The lower body half of a 136 g toy quadcopter carries every other piece; 100,000 a year are needed. In millimetres from the centre of its seam with the upper shell (nose to −y), each of four 45° arms takes a skid's screw at 36 and peg at 46, two shell screws at 76.5, ±7.2, a 25.4x8.8 lamp at 82.6, and at 113.1 a rotor drive with a 1 mm deck under the seam and screws at (−12.6, ±7.5) and (13.6, 0) from its shaft, whose gear and leg, 11 in radius, and pinion, 9.9 inboard, pass downward. The belly takes a 25.5x43x7.5 cell from below, a 30 wide door hinged at y −22.5, z −13.1 and latched at y 22.3, a switch 8.5x3.7x3.5 at (20.6, 5), a camera socket 5.5x3.2x4.2 at (−21.5, 5), these two lengthwise in y and each backed by a plate on screws 6.4 before and behind its middle, and a circuit board at z 2.5 on screws at x ±17, y −12 and 15.5, through landings at 2 m/s.

So many neighbours on one piece call for an injection moulding, in ABS for its toughness and springy latches. Walls are 0.9 mm. The belly is flat at z −11, so that door, switch and skids share one plane.

Shell screws sit in wells that rise to 2 mm below the seam, so short screws reach the upper half. The wells also stand as columns between the underside and the seam; the three round each drive stop 1 mm short of it, to clamp the drive's deck against the upper half. A teardrop collar surrounds each gear and pinion, with 11.2 mm radius to pass the leg.

The battery bay is 8.5 mm high, which leaves 1 mm over the cell for squeezed foam. Two straps cross its roof. The door's latches are 7 mm wide arms hanging from the roofs of pockets tied to the bay, which gives them length to bend. Slots in those roofs let the mould's core form the barbs.

A post at (0, 4) props the circuit board and takes the gate, and its bridge leads the melt to both sides of the bay.

The part in CadQuery (millimetres):

```python
"""Lower shell."""

import math
import cadquery as cq

ROTOR_PITCH = 160
ARM = ROTOR_PITCH / math.sqrt(2)
ARM_ANGLES = (315, 225, 135, 45)  # front left, front right, rear right, rear left
WALL = 0.9
RIB = 0.95
RAMP_PLAY = 0.05
DRAFT = 1  # degrees; lets bosses and ribs leave the mould
WAIST = 38
POD_R = 16
BELLY = -11
HULL_DRAFT = 2
SEAM_LINE = [(WAIST / math.sqrt(2), WAIST / math.sqrt(2), 0), (37.6, 19.7, 11), (50, 15, 35), (63, 12.1, 57), (77, 10.2, 75), (90, 9.5, 90), (97, 10.5, 98), (102, 12.5, 103.5),
             *[(ARM + POD_R * math.cos(math.radians(a)), POD_R * math.sin(math.radians(a)), ARM + x) for a, x in ((112, -4.5), (90, -1), (60, 1.5), (30, 3), (0, 4))]]
KEEL = [(-20, 13.5, 2.7), (0, 13.5, 2.7), (20, 13.5, 2.7), (40, 13.1, 2.6), (56, 11.1, 2.3), (69, 8.5, 2.3), (80, 7.8, 2.3), (92, 7.7, 2.4), (102, 8.4, 2.5), (114, 8.8, 2.6), (131, 8.8, 2.6)]
SLIT_X, SLIT_PITCH, SLITS, SLIT_Y, SLIT_STEP, SLIT_SIZE = 51.5, 2.3, 4, 11.2, 0.55, (4.6, 1.2)
GUSSETS = [(37, 18.6, -29), (68, 10.1, -8), (86, 8.4, -2)]  # x, y and turn
PILOT, CLEAR, WELL, BOSS = 1.1, 1.6, 3.1, 3.0
SCREW_SEAT = -2
ARM_SCREWS = [(76.5, 7.2), (76.5, -7.2)]
POD_SCREWS = [(-12.6, 7.5), (-12.6, -7.5), (13.6, 0)]
MODULE = 0.3
PINION_TEETH = 10
GEAR_TEETH = 56
MOTOR_X = -MODULE * (PINION_TEETH + GEAR_TEETH) / 2
DECK = 1
COLLAR_R, COLLAR_NOSE_R, COLLAR_END = 11.2, 3, -9.5
PEG_D = 1.6
SKID_SCREW_X = 36
SKID_PEG_X = 46
LENS_X = 82.6
LENS_SIZE = (25.4, 8.8)
LENS_SEAT = -5.2
CROSS_RIB_X = 63.5
WIRE_SLOT = 1.7
WIRE_CLIP_W = 5.2
WIRE_CLIP_H = 2.4
WIRE_CLIPS = [(CROSS_RIB_X, -9.1, -2), (97.2, -7.4, 0.1)]
BAY_W, BAY_Y, BAY_ROOF, STRAPS_Y = 26, (-20.3, 29.3), -2.5, (-10, 10)
CELL_SEAT, CELL_STOP = 44, 4.4  # from the front wall to the two stops, and their reach; a finger lifts the cell between them
CELL_END = BAY_Y[0] + CELL_SEAT
WELL_W, WELL_END = 20, 33  # the bay runs on behind the cell as a well for the plugs and their leads
DOOR_W = 30
DOOR_T = 1.7
HINGE_Y, HINGE_Z, HINGE_W, KNUCKLE_R, KNUCKLE_L, HINGE_GAP = -22.5, -13.1, 20, 1.8, 3, 0.2
HINGE_END = HINGE_W / 2 + HINGE_GAP + KNUCKLE_L
PIN_HOLE = 1.58
LATCH_Y, LATCH_W, LATCH_WINDOW = 22.3, 7, (3.4, 8.6)
LATCH_ROOT = -3
LATCH_BITE = 0.8
LATCH_SLOPE = 60
LATCH_T, LATCH_TOP = (1.05, 1.4), BAY_ROOF + RIB  # the arm's thickness at its tip and at its root, and the top of its pocket
LATCH_X, LATCH_RISE, LATCH_TIP = DOOR_W / 2 + 0.1, LATCH_BITE / math.tan(math.radians(LATCH_SLOPE)), BELLY - DOOR_T - 2.5
LATCH_POCKET_X = DOOR_W / 2 - LATCH_BITE - 0.05 + LATCH_WINDOW[0] / 2
SWITCH_AT, CAMERA_SOCKET_AT = (20.6, 5), (-21.5, 5)
RETAINER_PITCH = 12.8
FEED_POST, FEED_BRIDGE = (0, 4), (30, 2.2, 2)  # the post props the board and takes the mould's gate; its bridge leads the melt to both sides of the bay
SLIDE_SWITCH_L = 8.5  # body length along the travel
SLIDE_SWITCH_W = 3.7  # body width
SLIDE_SWITCH_H = 3.5  # body height, along the lever
SLIDE_SWITCH_TRAVEL = 2  # travel from one position to the next
BOARD_Z = 2.5
BOARD_HOLES = [(x, y) for x in (17, -17) for y in (-12, 15.5)]
VIDEO_PLUG = (5.5, 3.2, 4.2, 1.25, 1.5)
CAMERA_TOP = BELLY - DOOR_T


def at(places, shape):
    """Copies of a shape at the given points or locations."""
    return cq.Workplane().pushPoints(places).eachpoint(lambda place: shape.moved(place))


def on_arms(spots, x=0):
    """The places of the given spots on all four arms, x out from the middle."""
    return [arm * cq.Location((x + dx, dy, 0)) for arm in ARMS for dx, dy in spots]


def peg(d, root, tip):
    """A round boss or core pin along z, d across at its tip and drafted toward its root."""
    grow = abs(tip - root) * math.tan(math.radians(DRAFT))
    return cq.Solid.makeCone(d / 2 + grow, d / 2, abs(tip - root), cq.Vector(0, 0, root), cq.Vector(0, 0, tip - root))


def pilot(mouth, floor):
    """The cored hole for a thread-forming screw, with its lead-in."""
    start, way = cq.Vector(0, 0, mouth), cq.Vector(0, 0, floor - mouth)
    return cq.Solid.makeCylinder(PILOT / 2, abs(floor - mouth), start, way).fuse(cq.Solid.makeCone(PILOT / 2 + 0.25, PILOT / 2 - 0.05, 0.3, start, way))


def blade(x, y, root, tip):
    """A rib or a blade of steel along z, x by y at its tip and drafted toward its root."""
    grow = 2 * abs(tip - root) * math.tan(math.radians(DRAFT))
    return cq.Workplane(origin=(0, 0, root)).rect(x + grow, y + grow).workplane(offset=tip - root).rect(x, y).loft(ruled=True).val()


def notch(mouth, wide, z_mouth, z_throat, z_floor):
    """The steel of a slot for leads through a rib, with a V at its mouth."""
    grow = 2 * abs(z_floor - z_throat) * math.tan(math.radians(DRAFT / 2))
    return (
        cq.Workplane(origin=(0, 0, z_mouth)).rect(3, mouth)
        .workplane(offset=z_throat - z_mouth).rect(3, wide + grow)
        .workplane(offset=z_floor - z_throat).rect(3, wide)
        .loft(ruled=True).val()
    )


def between(rows, x):
    """The row at x, on smooth curves through the given rows."""
    k = min(max(sum(row[0] <= x for row in rows) - 1, 0), len(rows) - 2)
    a, b, before, after = rows[k], rows[k + 1], rows[max(k - 1, 0)], rows[min(k + 2, len(rows) - 1)]
    h = b[0] - a[0]
    t = (x - a[0]) / h
    return [(1 + 2 * t) * (1 - t) ** 2 * p + t * t * (3 - 2 * t) * q + t * (1 - t) ** 2 * h * (q - o) / (b[0] - before[0]) + t * t * (t - 1) * h * (r - p) / (after[0] - a[0])
            for o, p, q, r in zip(before[1:], a[1:], b[1:], after[1:])]


def hull(wall=0.0):
    """The X-shaped body below the seam. With a wall: the room inside, which reaches past the seam."""
    past = float(wall > 0)
    seam = cq.Edge.makeSpline([cq.Vector(*p) for p in SEAM_LINE], tangents=[cq.Vector(1, -1, 0.15).normalized(), cq.Vector(0, -1, 0.1).normalized()], scale=False)
    net = []
    for i in range(57):
        spot, way = seam.positionAt(i / 56), seam.tangentAt(i / 56)
        rim, ridge = cq.Vector(spot.x, spot.y, 0) + cq.Vector(way.y, -way.x, 0).normalized() * wall, cq.Vector(spot.z, 0, 0)
        high, full = between(KEEL, rim.Length)
        lean = math.tan(math.radians(HULL_DRAFT)) * high / (rim - ridge).Length
        section = []
        for j in range(17):
            c, s = abs(math.cos(j * math.pi / 32)), math.sin(j * math.pi / 32)
            size = (c**full + s**full) ** (1 / full)
            point = ridge + (rim - ridge) * (c / size * (1 - lean * s / size))
            section.append(cq.Vector(point.x, point.y, past - (between(KEEL, point.Length)[0] - wall + past) * s / size))
        net.append(section)
    flank = cq.Face.makeSplineApprox(net, tol=0.004, minDeg=3, maxDeg=3)
    flanks = [half.moved(arm) for arm in ARMS for half in (flank, flank.mirror("XZ"))]
    rims = [edge for face in flanks for edge in face.Edges() if abs(edge.positionAt(0.5).z - past) < 1e-3]
    lid = cq.Face.makeFromWires(cq.Wire.assembleEdges(rims))
    body = cq.Solid.makeSolid(cq.Shell.makeShell([*flanks, lid]))
    return cq.Workplane(obj=body).cut(cq.Workplane(origin=(0, 0, BELLY + wall)).rect(300, 300).extrude(-20))


ARMS = [cq.Location((0, 0, 0), (0, 0, 1), angle) for angle in ARM_ANGLES]
PODS = on_arms([(ARM, 0)])
SWITCH_SEAT, SOCKET_SEAT = BELLY + WALL + SLIDE_SWITCH_H, BELLY + VIDEO_PLUG[2]
SHELL_SCREWS = on_arms(ARM_SCREWS) + on_arms(POD_SCREWS, ARM)


def teardrop(grow, z):
    """The opening under a pod: a circle round the rotor shaft and one round the motor, joined by their tangents."""
    at_shaft, at_motor = COLLAR_R + grow, COLLAR_NOSE_R + grow
    c = (at_motor - at_shaft) / -MOTOR_X
    s = math.sqrt(1 - c * c)
    return (
        cq.Workplane(origin=(0, 0, z))
        .moveTo(at_shaft * c, -at_shaft * s)
        .threePointArc((at_shaft, 0), (at_shaft * c, at_shaft * s))
        .lineTo(MOTOR_X + at_motor * c, at_motor * s)
        .threePointArc((MOTOR_X - at_motor, 0), (MOTOR_X + at_motor * c, -at_motor * s))
        .close()
    )


def teardrop_loft(*sections):
    """A solid through teardrops, each given by its growth and its height."""
    return cq.Solid.makeLoft([teardrop(grow, z).val() for grow, z in sections], True)


def stadium(size, z0, z1, grow=0.0):
    """A solid with round ends from z0 to z1."""
    return cq.Workplane(origin=(0, 0, z0)).slot2D(size[0] + 2 * grow, size[1] + 2 * grow).extrude(z1 - z0).val()


def latch_section():
    """A door latch across the belly: a tapered arm that hangs from the roof of its pocket, with a barb in the bevel of the door's edge."""
    x, under, barb = LATCH_X, CAMERA_TOP - RAMP_PLAY, DOOR_W / 2 - LATCH_BITE
    back = x + 0.15 + LATCH_T[1]
    return [(barb, under), (barb, under - 0.3), (x + 0.45, LATCH_TIP), (x + LATCH_T[0], LATCH_TIP), (back, LATCH_ROOT), (back, LATCH_TOP), (x + 0.15, LATCH_TOP),
            (x, under + LATCH_RISE * (x - barb) / LATCH_BITE)]


def latch_slot():
    """The way through a pocket's roof by which the mould's core reaches the barb"""
    barb, arm, low, high = DOOR_W / 2 - LATCH_BITE, LATCH_X + RIB / 2, CAMERA_TOP - RAMP_PLAY - 0.15, LATCH_TOP + 0.5
    return [(barb - 0.2, low), (arm, low), (arm, high), (barb - 0.35, high)]


def latch_pair(section):
    """A latch section as solids on both sides of the door."""
    return cq.Workplane("XZ", origin=(0, LATCH_Y, 0)).polyline(section).close().extrude(LATCH_W / 2, both=True).mirror("YZ", union=True)


def gusset_places():
    return [arm * cq.Location((x, side * y, 0), (0, 0, 1), side * turn + (side - 1) * 90) for arm in ARMS for x, y, turn in GUSSETS for side in (1, -1)]


def belly_fittings():
    """What stands on the flat belly and hangs under it."""
    root = BELLY + 0.5
    # Battery bay with its straps, and the posts of the flight board
    fittings = at([(0, (sum(BAY_Y) - RIB) / 2 - 0.2)], blade(BAY_W + 2 * RIB, BAY_Y[1] - BAY_Y[0] + RIB - 0.4, root, BAY_ROOF + RIB))
    ends = [BAY_Y[0], *(y + half for y in STRAPS_Y for half in (-2, 2)), BAY_Y[1]]
    for y0, y1 in zip(ends[::2], ends[1::2]):
        fittings = fittings.cut(cq.Workplane(origin=(0, (y0 + y1) / 2, BAY_ROOF + 1)).box(BAY_W, y1 - y0, 2))
    bridge_ends = [(FEED_POST[0] + side * FEED_BRIDGE[0] / 2, FEED_POST[1]) for side in (1, -1)]
    fittings = (
        fittings
        # pockets tie the latches to the bay
        .union(at([(side * (LATCH_POCKET_X + 0.15), LATCH_Y) for side in (1, -1)], blade(LATCH_WINDOW[0] + 2 * RIB - 0.3, LATCH_WINDOW[1] + 2 * RIB, root, LATCH_TOP)))
        .union(at(BOARD_HOLES, peg(BOSS, root, BOARD_Z)))
        .cut(at(BOARD_HOLES, pilot(BOARD_Z, BOARD_Z - 4.8)))
        .union(at([FEED_POST], peg(BOSS, BAY_ROOF, BOARD_Z)))
        .union(at([FEED_POST], blade(*FEED_BRIDGE[:2], BAY_ROOF, BAY_ROOF + FEED_BRIDGE[2])))
        .union(at(bridge_ends, peg(BOSS, root, BAY_ROOF + FEED_BRIDGE[2])))
        .union(at(on_arms([(SKID_SCREW_X, 0), (SKID_PEG_X, 0)]), peg(BOSS + 0.4, root, -6.4)))
        # A pocket for the switch, and bosses for its retainer and for the board of the camera's socket
        .union(at([SWITCH_AT], blade(SLIDE_SWITCH_W + 2 * RIB + 0.15, SLIDE_SWITCH_L + 2 * RIB + 0.15, root, SWITCH_SEAT - 0.5)))
    )
    for (x, y), seat in ((SWITCH_AT, SWITCH_SEAT), (CAMERA_SOCKET_AT, SOCKET_SEAT)):
        bosses = [(x, y + side * RETAINER_PITCH / 2) for side in (1, -1)]
        fittings = fittings.union(at(bosses, peg(BOSS, root, seat))).cut(at(bosses, pilot(seat, seat - 3.3)))
    fittings = fittings.cut(cq.Workplane(origin=(*SWITCH_AT, BELLY + WALL + 2)).box(SLIDE_SWITCH_W + 0.15, SLIDE_SWITCH_L + 0.15, 4))
    # Knuckles of the door hinge
    top = root - HINGE_Z
    tip = KNUCKLE_R - (top + KNUCKLE_R) * math.tan(math.radians(DRAFT))
    knuckles = (
        cq.Workplane("YZ", origin=(HINGE_END - KNUCKLE_L, HINGE_Y, HINGE_Z))
        .polyline([(-tip, -KNUCKLE_R), (tip, -KNUCKLE_R), (KNUCKLE_R, top), (-KNUCKLE_R, top)]).close()
        .extrude(KNUCKLE_L)
        .edges("|X and <Z").fillet(1.7)
        .faces(">X").workplane(origin=(0, HINGE_Y, HINGE_Z)).hole(PIN_HOLE)
        .mirror("YZ", union=True)
    )
    return fittings.union(knuckles)


def belly_openings():
    """Bay, slots, screw wells, gear openings, windows and vents of the lower shell."""
    cell_stops = at([(side * BAY_W / 2, CELL_END + 0.7) for side in (1, -1)], blade(2 * CELL_STOP, 1, BAY_ROOF + 0.5, BELLY + 0.5))
    bay = at([(0, sum(BAY_Y) / 2)], blade(BAY_W, BAY_Y[1] - BAY_Y[0], BELLY - 0.5, BAY_ROOF)).cut(cell_stops)
    return (
        bay
        .add(at([(0, WELL_END - 3)], blade(WELL_W, 6, BELLY - 0.5, -6)))
        .add(at([(side * LATCH_POCKET_X, LATCH_Y) for side in (1, -1)], blade(*LATCH_WINDOW, BELLY - 0.5, LATCH_ROOT)))
        .add(at([(*SWITCH_AT, BELLY)], blade(2.5, 3 + SLIDE_SWITCH_TRAVEL, -1, 2)))
        .add(at([(*CAMERA_SOCKET_AT, BELLY)], blade(VIDEO_PLUG[1] + 0.3, VIDEO_PLUG[0] + 0.3, -1, 2)))
        .add(at(SHELL_SCREWS, peg(WELL, -12, SCREW_SEAT).fuse(peg(CLEAR, -3, 1))))
        .add(at(on_arms([(LENS_X, 0)]), stadium(LENS_SIZE, -12, -4, 0.1)))
        .add(at(on_arms([(SKID_SCREW_X, 0)]), pilot(BELLY, -6)))
        .add(at(on_arms([(SKID_PEG_X, 0)]), peg(PEG_D + 0.1, -12, -7.4)))
        .add(at([arm * place for arm in ARMS for place in slit_places()], stadium(SLIT_SIZE, -12, -1)))
        .add(at(PODS, teardrop_loft((0.06, -12), (-0.04, -4))))
    )


def wire_clip(x, root, floor):
    """Holds the leads on the middle of the arm while the hull is closed"""
    top = floor + WIRE_CLIP_H
    clip = blade(RIB, WIRE_CLIP_W, root, top).cut(notch(WIRE_SLOT + 1.4, WIRE_SLOT, top + 0.1, top - 0.8, floor))
    return clip.moved(cq.Location((x, 0, 0)))


def slit_places():
    return [cq.Location((SLIT_X + k * SLIT_PITCH, side * (SLIT_Y - k * SLIT_STEP), 0), (0, 0, 1), 90) for k in range(SLITS) for side in (1, -1)]


inside = (
    cq.Workplane()
    .union(at(on_arms(ARM_SCREWS), peg(WELL + 2 * RIB, -12, 2)))
    .union(at(on_arms([(LENS_X, 0)]), stadium(LENS_SIZE, -12, LENS_SEAT, 0.1 + WALL)))  # frame of the lens
    .union(at(on_arms([(CROSS_RIB_X, 0)]), blade(RIB, 28, -12, -5)))
    .union(at(gusset_places(), blade(RIB, 5, -12, 2).moved(cq.Location((0, 1.5, 0)))))
    .union(at(PODS, teardrop(WALL, -12).extrude(12 - 6.9).val()))
    .union(at(on_arms(POD_SCREWS, ARM), peg(WELL + 2 * RIB, -12, -DECK)))
)

fittings = belly_fittings()
fittings.add(at(gusset_places(), blade(RIB - 0.1, 0.9, -0.5, 1.2).moved(cq.Location((0, -0.45, 0)))))  # ears locate the upper shell
for row in WIRE_CLIPS:
    fittings.add(at(ARMS, wire_clip(*row)))

result = (
    hull()
    .union(at(PODS, teardrop_loft((1.05, COLLAR_END), (1.5, -5))))  # collar round the gear
    .cut(hull(WALL).cut(inside))
    .union(fittings)
    .cut(belly_openings())
    .cut(latch_pair(latch_slot()))
    .union(latch_pair(latch_section()))
)
```
